The front bearing of a robot joint's motor, 40 × 52 × 7, has to stay put while the reducer pushes its shaft either way with about 300 N. It lies in a seat bored in the aluminium carrier, against a lip at the far end, and stands 0.1 mm proud of the floor around it. What's wanted is the piece that keeps its outer ring there. Four M3 threads are ready in the floor, on a 60 mm circle. The recess is 91 mm wide, the shaft behind the bearing is 43.5 mm thick and turns at up to 2,500 rpm, and the motor's winding begins 5 mm above the bearing. The winding's stator, 94 mm outside and 61 mm in the bore, is shrunk into the carrier 0.08 mm tight once the piece is on. The joint must come apart with hand tools. Eighty a year.

A flat ring, 69 outside, 48 inside and 3 thick, is all it takes. The bore overlaps the bearing's outer ring by 2 mm and clears the turning shaft by more than 2.

Since the bearing stands 0.1 mm proud, the ring touches it before it touches the floor. Tightening the screws bends the ring slightly and nips the bearing. The thrust pries at the ring, whose outer edge rests on the floor, 8.5 mm from the bearing's edge and 4.5 mm from the screws. So 300 N becomes 300 × 8.5 / 4.5 = 567 N, or about 140 N for each M3, which is still little.

The winding is 5 mm away, so cap heads, 3 mm high on a 3 mm ring, would run into it. Countersunk ones stay flush and keep 2 mm free. In 3 mm of sheet the countersink leaves 1.3 mm of straight hole under it.

Hand tools alone won't change the bearing: the 69 mm ring can't pass the stator's 61 mm bore. The M4 set screw that bears on the stator through the carrier's wall has to be backed off and the stator warmed out first, and the joint's service instructions must say so. At 120 °C the aluminium carrier has outgrown the steel by 94 × 100 × 0.000011 = 0.10 mm, more than the 0.08 mm of shrink.

Splitting the ring wouldn't spare the stator. The screws' heads reach about 66 mm across, under the winding, and an M3 × 8 has 5 mm in the floor but only 2 mm to rise. So with these threads and a shrunk stator, the need for hand tools is missed at this bearing. The lead engineer has to choose: allow heat for this one job, or stock the carrier with stator and bearing fitted, and exchange it whole with hand tools.

Aluminium is strong enough here and saves weight on the arm. The ring is cut by laser, countersunk and tumbled.

The model, in FreeCAD:

```python
"""Bearing retainer 32. It clamps the outer ring of the rotor's front bearing against the carrier's lip: that bearing takes the wave generator's thrust both ways."""

import math
import FreeCAD as App
import Part
from FreeCAD import Vector

RETAINER_T = 3
RETAINER_RIM = 8.5
CLEAR = {2.5: 2.9, 3: 3.4, 4: 4.5, 5: 5.5, 6: 6.6, 8: 9, 10: 11}

bearing = ("6808", 40, 52, 7)  # rotor bearings: name, bore, outside, width
retainer_r = bearing[2] / 2 + 4  # Of the retainer's screws.
RETAINER_SCREWS = (0, 90, 180, 270)


def polar(r, angle):
    return r * math.cos(math.radians(angle)), r * math.sin(math.radians(angle))


def circle(r, angles, z=0):
    return [Vector(*polar(r, a), z) for a in angles]


def countersinks(places, m, depth):
    """Cutters for ISO 10642 heads, from the places where their faces lie."""
    cutters = []
    for place in places:
        top = place + Vector(0, 0, 1)
        head = Part.makeCone(0, 1.12 * m + 1, 1.12 * m + 1, top - Vector(0, 0, 1.12 * m + 1))
        shank = Part.makeCylinder(CLEAR[m] / 2, depth, top - Vector(0, 0, depth))
        cutters.append(head.fuse(shank))
    return cutters


d = bearing[2]
retainer = Part.makeCylinder(d / 2 + RETAINER_RIM, RETAINER_T)
retainer = retainer.cut(Part.makeCylinder(d / 2 - 2, RETAINER_T + 2, Vector(0, 0, -1)))
for cutter in countersinks(circle(retainer_r, RETAINER_SCREWS, RETAINER_T), 3, RETAINER_T + 2):
    retainer = retainer.cut(cutter)

result = retainer.removeSplitter()
Part.show(result)
```
